An indoor airship lands on two of these and is locked by them, so 24 are needed a year. Depths count from the underside of the bracket that each hangs from, which has a 3.4 mm hole for a screw from above; a plate beside one bracket leaves a slot 21 mm wide. The peg enters a 45° funnel, 110 mm across at 81.5 deep, that narrows to a 12 mm throat at 130.5. From 154 the throat closes to 3.6 mm at its floor, 162 deep. A 5 mm steel bolt crosses the throat at 149.2; shut, its end stands 3.3 mm from the centre line. The ship may arrive 40 mm off. Moored, it can pull one peg up with 16 N, and a draught bends the peg with 0.75 N·m at the throat's mouth. It flies, so it must be light.

The floor of the throat sets the length at 162 mm, and the throat sets 11 mm of thickness, which leaves 0.5 mm all round. PA12 is light, slides on the funnel and needs no mould for 24 a year.

The tip is only 3 mm wide, so it still lands inside the mouth when it is 53 mm off. An 8 mm cone leads up to full thickness.

From 10 to 17 mm above the tip a 6 mm neck makes room for the bolt. Its lower shoulder is square, so that lift can't push the bolt aside; its upper end flares at 45°. The neck is the weakest place. The draught's moment makes a pair of forces of about 34 N in the throat, 8 mm from the neck's upper end: 270 N·mm on 21 mm³, or 13 MPa.

At the top a cone widens to a 20 mm collar that steadies the peg against the bracket and passes the slot. A hole 4 wide and 10 deep takes an M3 heat-set insert.

CAD program (FreeCAD, mm):

```python
"""Docking peg. Its tip is at z = 0."""

import FreeCAD as App
import Part
from FreeCAD import Vector

PEG_D, PEG_L, PEG_TIP, PEG_CONE, PEG_COLLAR_D, PEG_COLLAR, PEG_HOLE = 11, 162, 3, 8, 20, 12, 10
PEG_NECK, PEG_NECK_AT, PEG_NECK_L = 6, 10, 7  # from the tip; the latch's bolt stands in it


def turned(*profile):
    """A solid of revolution about z through (radius, z) points."""
    points = [Vector(x, 0, z) for x, z in profile]
    face = Part.Face(Part.makePolygon(points + points[:1]))
    return face.revolve(Vector(0, 0, 0), Vector(0, 0, 1), 360)


def insert_room(d, depth):
    """The room of a heat-set insert whose mouth is at z = 0."""
    return Part.makeCylinder((d + 1) / 2, depth, Vector(0, 0, -depth))


r, neck = PEG_D / 2, PEG_NECK / 2
peg = turned((0, 0), (PEG_TIP / 2, 0), (r, PEG_CONE), (r, PEG_NECK_AT), (neck, PEG_NECK_AT), (neck, PEG_NECK_AT + PEG_NECK_L), (r, PEG_NECK_AT + PEG_NECK_L + r - neck),
             (r, PEG_L - PEG_COLLAR), (PEG_COLLAR_D / 2, PEG_L - 2), (PEG_COLLAR_D / 2, PEG_L), (0, PEG_L))
peg = peg.cut(insert_room(3, PEG_HOLE).translated(Vector(0, 0, PEG_L)))

result = peg
Part.show(result)
```
